This is the tool-side plate of a robot tool changer, 300 a year, at most 110 mm across; depths run from its mating face, angles from its signal block. It admits a 38 mm nose and two lugs, 22 mm wide, 74 mm over both and 24.5 mm long, and holds two 12 mm bushes, 9 mm long, on an 80 mm circle at 40 and 220°, which take 1,400 N each. A 5 mm sprung ball stands 1.6 mm proud of each lug's two flanks, 31 mm out from the centre, and needs a shallow flute in the plate to run in. A locking ring, 53.96 mm across from 3.3 to 20.8 mm deep, with a 69.6 x 4 mm flange below, and all of it cut to 51 mm wide between the lugs, pulls toward the face with 8 kN; six M3 screws hold it, on a 60 mm circle (55, 90, 125° and opposite). Air arrives at radius 34.5 mm (85, 105°) for G1/8 ports and 43.5 mm (75, 95°) for M5, and opposite. The tool needs four M6 screws on an 84 mm circle (60, 120, 240, 300°) and two 5 mm dowels on 92 mm (95, 275°); the block needs two M3 threads, 47 mm apart, 12.3 mm deep, and between them a niche in the rim for its wires' slack, 22 x 12 mm and 6 mm deep.

The lugs set the thickness: 25 mm, so their ends stay inside. I take 6061-T6 bar, turn it to 100 mm, mill it from both faces, index the ports round the rim and anodise it. A slot 24 by 76 mm leaves 1 mm all round the lugs.

The ring goes in from the tool side. Its flange bears on a shoulder at 20.8 mm, so the pull presses aluminium instead of loading screws: about 760 mm² carries 8,000 N, or 11 MPa. Six M3 threads only keep the ring in place. Each bush spreads its force as 1,400 / (12 × 9) = 13 MPa.

The M6 heads sink 7 mm into the mating face, so the plate bolts on from the open side. Each port is spot-faced on the rim and meets a 3.4 mm drilling from the mating face. The G1/8 drilling stops at a radius of 36.7 mm, 1.7 mm short of the ring's 70 mm recess, and a 4 mm hole leads on from there.

I cut nothing into the rim but the eight ports and the signal block's threads and niche. Blind holes beside them, say 4 mm wide at 35 and 325°, would answer no need of the brief, and the block, 58 mm wide, would cover about half of each.

CAD program (CadQuery, mm):

```python
"""Tool body."""

from math import cos, radians, sin, tan
import cadquery as cq

PLATE_D = 100
TOOL_H = 25
EDGE = 0.5
LEAD = 0.3
BREAK = 0.2  # on the cut edges that a hand meets: ports in the rim
BOLT_PCD, BOLT_ANGLES = 84, (60, 120, 240, 300)
BOLT_D, BOLT_CBORE_D, BOLT_CBORE_H = 6.6, 10.5, 7  # for ISO 4762 M6
DOWEL_PCD = 92
DOWEL_ANGLE = 95
TOOL_DOWEL_L, TOOL_DOWEL_PROUD = 8, 4  # short, so that their holes stay well clear of the G1/8 threads
DOWEL_HOLE_D, DOWEL_SPARE = 4.99, 0.3  # reamed for a light press fit on ISO 2338 m6; room under a dowel
M3 = (3, 0.5, 2.5)
M5 = (5, 0.8, 4.2)
G18 = (9.73, 0.907, 8.8)  # ISO 228 G1/8
LARGE_PORT_ANGLES, SMALL_PORT_ANGLES = (85, 105), (75, 95)  # each with its opposite
PORT_FACE_R = 49.2
LARGE_SPOT_D, LARGE_TAP_H, LARGE_DRILL_H, LARGE_LINE_R = 14, 11, 12.5, 34.5  # 8 of full thread for ISO 1179-2 studs
SMALL_SPOT_D, SMALL_TAP_H, SMALL_DRILL_H, SMALL_LINE_R = 9, 7.6, 9, 43.5  # 5 of full thread
TOOL_LARGE_Z = -17
TOOL_SMALL_Z = -7.5
LINE_D = 3.4
LINE_PAST, LINK_D, DRILL_POINT = 1.8, 4, 140
FLANGE_TAP_H = 7.8
FLANGE_DRILL_H = 8.8
SLOT_W, SLOT_END, SLOT_CORNER, MOUTH_D, MOUTH_LEAD = 24, 38, 4.5, 39, 1.2
PLUNGER_X = 31
FLUTE_D, FLUTE_H = 5.5, 0.2
RING_SEAT_D = 54
RING_SHOULDER = -20.8
RING_SEAT_TOP = -3
RING_RECESS_D = 70
RING_PCD, RING_ANGLES = 60, (55, 90, 125)
PIN_PCD, PIN_ANGLE = 80, 40
BUSH_SEAT_D = 12
BUSH_SEAT_H = 9.2
PIN_CLEAR_D = 7.5
BLOCK_SET = 0.3  # the signal block stands back from the mating face, so that only the plates are clamped
BLOCK_SCREW_Y = 23.5
BLOCK_SCREW_Z = 12
BLOCK_SPOT_D, BLOCK_SPOT_X, BLOCK_TAP_X, BLOCK_DRILL_X = 4, 42.8, 36, 35.2
ROOM_CORNER = 3.5
CONTACT_GRID = (3, 5)
TAIL_L = 1.5
CONTACT_SHANK = 4
WIRE_PITCH = 0.9
WIRE_BEND = 2.5
NICHE_X, NICHE_SIZE = 44, (22, 12)  # in the rim, for the slack of the signal block's wires
TOOL_TAIL_Z = -CONTACT_SHANK - TAIL_L
LOOP_RISE = 2 * WIRE_BEND + (CONTACT_GRID[0] - 1) * WIRE_PITCH  # from the tails to the loops' centre
TOOL_NICHE_Z = -BLOCK_SET + TOOL_TAIL_Z - LOOP_RISE


def opposed(*angles):
    return [a + half for half in (0, 180) for a in angles]


def polar(r, angle, z=0):
    return r * cos(radians(angle)), r * sin(radians(angle)), z


def circle_of(r, angles, z=0, under=False):
    """Places on a circle; from under, holes are drilled upward."""
    return [cq.Location(polar(r, a, z), (1, 0, 0), 180 if under else 0) for a in angles]


def on_rim(r, angles, z):
    """Places that look radially outward."""
    return [cq.Plane(polar(r, a, z), (0, 0, 1), polar(1, a)).location for a in angles]


def along_x(x, ys, z):
    return [cq.Plane((x, y, z), (0, 1, 0), (1, 0, 0)).location for y in ys]


def rim_mouths(plate):
    """The edges in which ports meet a plate's rim."""
    rim = max(plate.faces("%CYLINDER").vals(), key=lambda f: f.Area())
    return [edge for mouth in rim.innerWires() for edge in mouth.Edges()]


def chamfered_hole(plate, places, d, depth, lead=LEAD):
    return plate.pushPoints(places).cskHole(d, d + 2 * lead, 90, depth)


def tapped_hole(plate, places, thread, tap_depth, drill_depth):
    major, _, core = thread
    return plate.pushPoints(places).hole(major, tap_depth).pushPoints(places).hole(core, drill_depth)


def air_lines(plate, large_z, small_z):
    """Eight radial ports, each met by a drilling from the mating face."""
    large, small = opposed(*LARGE_PORT_ANGLES), opposed(*SMALL_PORT_ANGLES)

    ports = on_rim(PORT_FACE_R, large, large_z)
    plate = plate.pushPoints(on_rim(PORT_FACE_R + 1, large, large_z)).hole(LARGE_SPOT_D, 1)
    plate = tapped_hole(plate, ports, G18, LARGE_TAP_H, LARGE_DRILL_H)
    plate = chamfered_hole(plate, ports, G18[0], 1)
    plate = plate.pushPoints(ports).hole(LINK_D, PORT_FACE_R - LARGE_LINE_R)

    ports = on_rim(PORT_FACE_R, small, small_z)
    plate = plate.pushPoints(on_rim(PORT_FACE_R + 1, small, small_z)).hole(SMALL_SPOT_D, 1)
    plate = tapped_hole(plate, ports, M5, SMALL_TAP_H, SMALL_DRILL_H)
    plate = chamfered_hole(plate, ports, M5[0], 1)

    point_h = LINE_D / 2 / tan(radians(DRILL_POINT / 2))
    for r, angles, z in ((LARGE_LINE_R, large, large_z), (SMALL_LINE_R, small, small_z)):
        end = z - LINE_PAST
        drill = (
            cq.Workplane("XZ")
            .polyline([(0, 0), (LINE_D / 2, 0), (LINE_D / 2, end), (0, end - point_h)])
            .close()
            .revolve(360, (0, 0, 0), (0, 1, 0))
            .val()
        )
        plate = plate.pushPoints(circle_of(r, angles)).cutEach(lambda place: drill.moved(place), True)
    return plate


def block_seat(plate, screw_z, niche_z):
    """Two threads for a signal block, and the niche behind it."""
    ys = (-BLOCK_SCREW_Y, BLOCK_SCREW_Y)
    plate = plate.pushPoints(along_x(BLOCK_SPOT_X + 5, ys, screw_z)).hole(BLOCK_SPOT_D, 5)
    plate = tapped_hole(
        plate, along_x(BLOCK_SPOT_X, ys, screw_z), M3, BLOCK_SPOT_X - BLOCK_TAP_X, BLOCK_SPOT_X - BLOCK_DRILL_X
    )
    niche = (
        cq.Workplane("YZ", origin=(NICHE_X, 0, niche_z))
        .rect(*NICHE_SIZE)
        .extrude(PLATE_D / 2)
        .edges("|X")
        .fillet(ROOM_CORNER)
    )
    return plate.cut(niche)


FLUTES = [(x, side * (SLOT_W / 2 + FLUTE_H - FLUTE_D / 2)) for side in (-1, 1) for x in (PLUNGER_X, -PLUNGER_X)]

slot = (
    cq.Workplane("XY")
    .rect(2 * SLOT_END, SLOT_W)
    .extrude(-TOOL_H)
    .edges("|Z")
    .fillet(SLOT_CORNER)
    .union(cq.Workplane("XY").circle(MOUTH_D / 2).extrude(-TOOL_H))
)

body = (
    cq.Workplane("XY")
    .circle(PLATE_D / 2)
    .extrude(-TOOL_H)
    .faces("<Z")
    .edges()
    .chamfer(EDGE)
    .cut(slot)
    .faces(">Z")
    .edges()
    .chamfer(EDGE)
)
body = chamfered_hole(body, [(0, 0)], MOUTH_D, TOOL_H, MOUTH_LEAD)
body = body.pushPoints(FLUTES).hole(FLUTE_D, TOOL_H)

# seat of the locking ring, from the tool side
body = body.pushPoints(circle_of(0, [0], -TOOL_H, under=True)).hole(RING_RECESS_D, TOOL_H + RING_SHOULDER)
body = chamfered_hole(
    body, circle_of(0, [0], RING_SHOULDER, under=True), RING_SEAT_D, RING_SEAT_TOP - RING_SHOULDER, EDGE
)
body = tapped_hole(
    body,
    circle_of(RING_PCD / 2, opposed(*RING_ANGLES), RING_SHOULDER, under=True),
    M3,
    FLANGE_TAP_H,
    FLANGE_DRILL_H,
)

# tool face: four M6 bolts and two dowels
body = chamfered_hole(body, circle_of(BOLT_PCD / 2, BOLT_ANGLES), BOLT_CBORE_D, BOLT_CBORE_H)
body = chamfered_hole(body, circle_of(BOLT_PCD / 2, BOLT_ANGLES, -TOOL_H, under=True), BOLT_D, TOOL_H)
body = chamfered_hole(
    body,
    circle_of(DOWEL_PCD / 2, opposed(DOWEL_ANGLE), -TOOL_H, under=True),
    DOWEL_HOLE_D,
    TOOL_DOWEL_L - TOOL_DOWEL_PROUD + DOWEL_SPARE,
)

# guide bushes
bushes = circle_of(PIN_PCD / 2, opposed(PIN_ANGLE))
body = chamfered_hole(body, bushes, BUSH_SEAT_D, BUSH_SEAT_H)
body = body.pushPoints(bushes).hole(PIN_CLEAR_D, TOOL_H)

body = air_lines(body, TOOL_LARGE_Z, TOOL_SMALL_Z)
body = body.newObject(rim_mouths(body)).chamfer(BREAK)
body = block_seat(body, -BLOCK_SET - BLOCK_SCREW_Z, TOOL_NICHE_Z)

result = body
```
